This is the spinning top of a drone motor, which links magnets, shaft and propeller at up to 4,500 rpm; 800 are made a year. Heights are from the motor's mounting face: a bonded magnet ring, 66 mm outside and 63.4 mm inside, ends at 15.5 mm, windings reach 16.1 mm out to a radius of 28 mm, a washer on the bearing ends at 21 mm, and the propeller's mount sits at 29 mm with two M3 screws 15 mm apart that come 6 mm down. A 6.02 mm shaft is pressed in from above until its 9 mm head rests on top, the propeller pulls up with 37 N and takes 1.1 N m, and the windings need air. Inside the ring the magnets leave 60 mm and end at 13.8 mm; the stator's teeth, 59 mm across, reach 14.5 mm, and the bearing housing, 17 mm across, reaches 20.5 mm.

Runout shakes the whole arm, so the bore for the shaft and the spigot for the magnet ring are turned in one set-up, from 6061 bar. The spigot is 63.36 mm across and 1.5 mm long, which leaves 0.02 mm a side for adhesive.

The hub is 8 mm high, from the washer to the propeller's mount. That gives the press fit its length and the M3 screws full threads. Lift reaches the shaft through its head, so the press fit doesn't have to hold it, and drive torque goes straight from ring to screws through the bell.

From the 23 mm hub a cone falls to the rim and clears the windings by more than 1 mm. Six windows between spokes of 4.5 mm open it for air. Each ends in an arch of 5 mm radius at the hub, where the spokes carry most. Tumbling breaks the milled edges.

The part in CadQuery (millimetres):

```python
"""Motor bell."""

import math
import cadquery as cq

LEAD_IN = 0.4
FINE_FILLET = 2.5
BEARING = (6, 13, 5)  # 686
BEARING_TOP = 19.5
SHAFT_WASHER = (8, 1.5)
BELL_D = 66
RING_WALL = 1.3
RING_Z = (5, 15.5)
BELL_SPIGOT = (60.6, 1.5)  # bore, length
BELL_RIM = (31.5, 17, 18.5)  # radius where the cone starts, top of the rim, foot of the cone
BELL_UNDER = BEARING_TOP + SHAFT_WASHER[1]
BELL_INSIDE = (22, 16.5)  # radius of the flat underside, z where its cone ends
BELL_TOP = 29
BELL_HUB = 23
BELL_SPOKES = 6
BELL_WINDOW = (12.5, 29.5, 4.5)  # radii, spoke
BELL_ARCH = 5  # each window ends in an arch at the hub
SHAFT_EDGE = 0.3
GLUE_GAP = 0.02  # a side, under the magnet ring
YOKE_SCREW = 7.5
YOKE_SCREWS = [(-YOKE_SCREW, 0), (YOKE_SCREW, 0)]


def spoked_windows(inner, outer, spoke, count, first, height, arch=FINE_FILLET):
    """The windows of a wheel whose first spoke lies at that angle. arch: the radius of their inner corners."""

    def corner(radius, side):
        angle = side * (math.pi / count - math.asin(spoke / 2 / radius))
        return radius * math.cos(angle), radius * math.sin(angle)

    window = (
        cq.Workplane("XY")
        .moveTo(*corner(inner, -1))
        .lineTo(*corner(outer, -1))
        .threePointArc((outer, 0), corner(outer, 1))
        .lineTo(*corner(inner, 1))
        .threePointArc((inner, 0), corner(inner, -1))
        .close()
        .extrude(height)
    )
    window = window.edges("|Z").edges(">X").fillet(FINE_FILLET)
    window = window.edges("|Z").edges("<X").fillet(arch)
    return [window.rotate((0, 0, 0), (0, 0, 1), first + (i + 0.5) * 360 / count) for i in range(count)]


def bell_profile():
    bore, spigot, foot = BEARING[0] / 2, BELL_D / 2 - RING_WALL - GLUE_GAP, RING_Z[1] - BELL_SPIGOT[1]
    return [(bore + LEAD_IN, BELL_TOP), (BELL_HUB / 2, BELL_TOP), (BELL_RIM[0], BELL_RIM[2]), (BELL_D / 2, BELL_RIM[1]), (BELL_D / 2, RING_Z[1]), (spigot, RING_Z[1]),
            (spigot, foot + SHAFT_EDGE), (spigot - SHAFT_EDGE, foot), (BELL_SPIGOT[0] / 2, foot), (BELL_SPIGOT[0] / 2, BELL_INSIDE[1]), (BELL_INSIDE[0], BELL_UNDER), (bore, BELL_UNDER),
            (bore, BELL_TOP - LEAD_IN)]


bell = cq.Workplane("XZ").polyline(bell_profile()).close().revolve(360, (0, 0), (0, 1))

for window in spoked_windows(*BELL_WINDOW, BELL_SPOKES, 30, BELL_TOP, BELL_ARCH):
    bell = bell.cut(window)

screw_holes = (
    cq.Workplane("XY", origin=(0, 0, BELL_TOP))
    .pushPoints(YOKE_SCREWS)
    .circle(3 / 2)
    .extrude(BELL_UNDER - BELL_TOP)
)
bell = bell.cut(screw_holes)

result = bell
```
